Please design the right-hand side plate of the breaker's switching mechanism. Positions are (x, z) in mm: x from mid-length toward the line end, z from the mounting plate.

- Inner face 11.5 from the centre plane; the handle yoke's leg swings from 12.9 outward.
- 3 mm pin ends: cradle (15.5, 47), latch (-20.5, 46.5), stop (15.8, 34.9), yoke stud (-1.7, 23.5). The stud carries 105 N, half the main springs' 210 N.
- Seats at z = 15.6, x = ±16.5, 6.5 wide, reaching 20.5 from the centre plane. 2.9 mm screws, 17.3 out, driven from the front.
- Hold down the 8 mm crossbar (-4.5, 15) and 5 mm trip bar (-27, 35), both free to turn.
- Stop the handle's 3 mm reset pin at (13.0, 40.4), coming from the load end.
- At assembly a 3 mm arm pin crosses the opposite plate's plane from behind, up to (4.9, 22.3).

The opposite, mirrored plate also anchors a 0.7 mm spring tip at (-16.9, 39). 100,000 a year.

The plate has to locate four pins, hold down two bars and stop the handle, all in one plane. A progressive die cuts all of that in one flat of 1.2 mm S355, zinc plated, which leaves 0.2 mm to the yoke's leg. At the yoke stud, 105 N on 3 x 1.2 mm is 29 MPa.

Both feet turn outward. Turned inward, the line-end screw would lie under the stop's and cradle's pins, out of a screwdriver's reach.

The edges do the other work. One at z = 19.1 passes 0.1 mm over the crossbar, and one at 37.6 as close over the trip bar. The edge at 38.9 meets the underside of the reset pin at ON. A notch up to z = 25 lets the arm pin through the opposite plate with 1.25 mm above it.

The pin holes are 3.1 mm. The 1.5 mm hole is for the spring tip in the opposite plate: both plates share one flat, with the feet bent opposite ways.

The part in build123d (millimetres):

```python
"""Right plate."""

from build123d import *

def turned(point, angle):
    return Vector(point).rotate(Axis.Z, angle)


LENGTH = 130
WIDTH = 75
DECK = 56
TILT = 2
DRAFT = 0.5
PLAY = 0.2
PIN_PLAY = 0.1
SCREW_HOLE = 3.2
SIDES = (-1, 1)
FRAME_SEAT = 15.6
PIN_RIB_X = 2.5
PIN_RIB_Z = 25
FEET_X, FOOT_W, FOOT_R, FOOT_HOLE_Y, FOOT_END = (-16.5, 16.5), 6.4, 1.5, 17.3, 20.4  # the feet of the frame
BAR = Vector(-4.5, 15)
BAR_D = 8
OPEN = 23
ARM_Z = (-1, 7)
YOKE, CRADLE, LATCH = Vector(-1.7, 23.5), Vector(15.5, 47), Vector(-20.5, 46.5)  # pivots
TO_ON = 22.5
STEEL = 1.2
BEND_R = 1
BUMPER_D = 6.8
PIN_D = 3
FRAME_Y = 11.5
RESET_PIN = Vector(7.8, 21)
TRIP_BAR = Vector(-27, 35)
TRIP_D = 5
WIRE = 0.7
LATCH_COIL_R = 3.6
LATCH_LEGS = (7.5, 5)
STOP_PIN = BAR + turned((26.5, ARM_Z[1] + BUMPER_D / 2), OPEN)
FRAME_PINS = [CRADLE, LATCH, STOP_PIN]
ANCHOR_D = 1.5
ANCHOR = LATCH + Vector(LATCH_COIL_R - (ANCHOR_D - WIRE) / 2, -LATCH_LEGS[0])
ON_STOP_Z = (YOKE + turned(RESET_PIN, TILT - TO_ON)).Y - PIN_D / 2
BAR_CAP, TRIP_CAP = BAR.Y + (BAR_D + PLAY) / 2, TRIP_BAR.Y + (TRIP_D + PLAY) / 2  # the side plates shut the seats of both bars
FOOT_EDGES = [x + i * FOOT_W / 2 for x in FEET_X for i in SIDES]
SIDE_OUTLINE = [(FOOT_EDGES[0], 27, 6), (FOOT_EDGES[0], FRAME_SEAT, 0), (FOOT_EDGES[1], FRAME_SEAT, 0), (FOOT_EDGES[1], BAR_CAP, 1),
                (PIN_RIB_X, BAR_CAP, 1), (PIN_RIB_X, PIN_RIB_Z, 1.5), (FOOT_EDGES[2], PIN_RIB_Z, 3),  # the centre arm pin passes here
                (FOOT_EDGES[2], FRAME_SEAT, 0), (FOOT_EDGES[3], FRAME_SEAT, 0),
                (FOOT_EDGES[3], 51, 3), (11.6, 51, 3), (11.6, 44.5, 2), (14.9, 42.2, 2), (14.9, ON_STOP_Z, 1.5), (-10, ON_STOP_Z, 3),
                (-17.5, 50.3, 3), (-24.3, 50.3, 3), (-24.3, 42, 1.5), (-29, 41, 1), (-29, TRIP_CAP, 0.6), (-23.3, TRIP_CAP, 0.6)]
SIDE_HOLES = [(p, PIN_D + PIN_PLAY) for p in FRAME_PINS + [YOKE]] + [(ANCHOR, ANCHOR_D)]
CUT, KEEP = Mode.SUBTRACT, Mode.INTERSECT


def rounded(corners):
    with BuildSketch() as sketch:
        Polygon(*[c[:2] for c in corners], align=None)
        for x, y, radius in corners:
            if radius:
                fillet(sketch.vertices().sort_by_distance((x, y))[0], radius)
    return sketch.sketch


def plate(plane, corners, thickness, holes=(), mode=Mode.ADD):
    """Extrudes an outline with its holes (place, diameter) to both sides of a plane."""
    with BuildSketch(plane) as sketch:
        add(rounded(corners))
        for place, diameter in holes:
            with Locations(place):
                Circle(diameter / 2, mode=CUT)
    extrude(sketch.sketch, amount=thickness / 2, both=True, mode=mode)


def bent(plane, line, thickness, radius, width):
    """Extrudes a strip that is bent along its middle line, with that inside radius."""
    with BuildSketch(plane) as sketch:
        with BuildLine():
            FilletPolyline(*line, radius=radius + thickness / 2)
        trace(line_width=thickness)
    extrude(sketch.sketch, amount=width / 2, both=True)


def tapered(face, places, zs, mode=Mode.ADD, taper=DRAFT, end=0):
    """Extrudes a face at each place; it narrows by the draft from the first height to the second, where it may be rounded."""
    with BuildPart() as prism:
        extrude(face, amount=zs[1] - zs[0])
        if taper:
            draft(prism.faces().filter_by(Plane.XY, reverse=True), Plane.XY if zs[1] > zs[0] else Plane.YX, taper)
        if end:
            fillet(prism.edges().group_by(Axis.Z)[-1 if zs[1] > zs[0] else 0], end)
    with Locations(*[(x, y, zs[0]) for x, y in places]):
        add(prism.part, mode=mode)


def posts(places, diameter, zs, mode=Mode.ADD, taper=DRAFT):
    """Bosses or holes."""
    with BuildSketch() as disc:
        Circle(diameter / 2)
    tapered(disc.sketch, places, zs, mode, taper)


side = -1

y, z = side * (FRAME_Y + STEEL / 2), FRAME_SEAT + STEEL / 2
with BuildPart() as part:
    bent(Plane.YZ, [(y, DECK), (y, z), (side * FOOT_END, z)], STEEL, BEND_R, LENGTH)
    plate(Plane.XZ, SIDE_OUTLINE, WIDTH, SIDE_HOLES, KEEP)
    fillet(part.edges().filter_by(Axis.Z).group_by(Axis((0, 0, 0), (0, side, 0)))[-1], FOOT_R)
    posts([(x, side * FOOT_HOLE_Y) for x in FEET_X], SCREW_HOLE, (FRAME_SEAT, FRAME_SEAT + STEEL), CUT, taper=0)

result = part.part
```
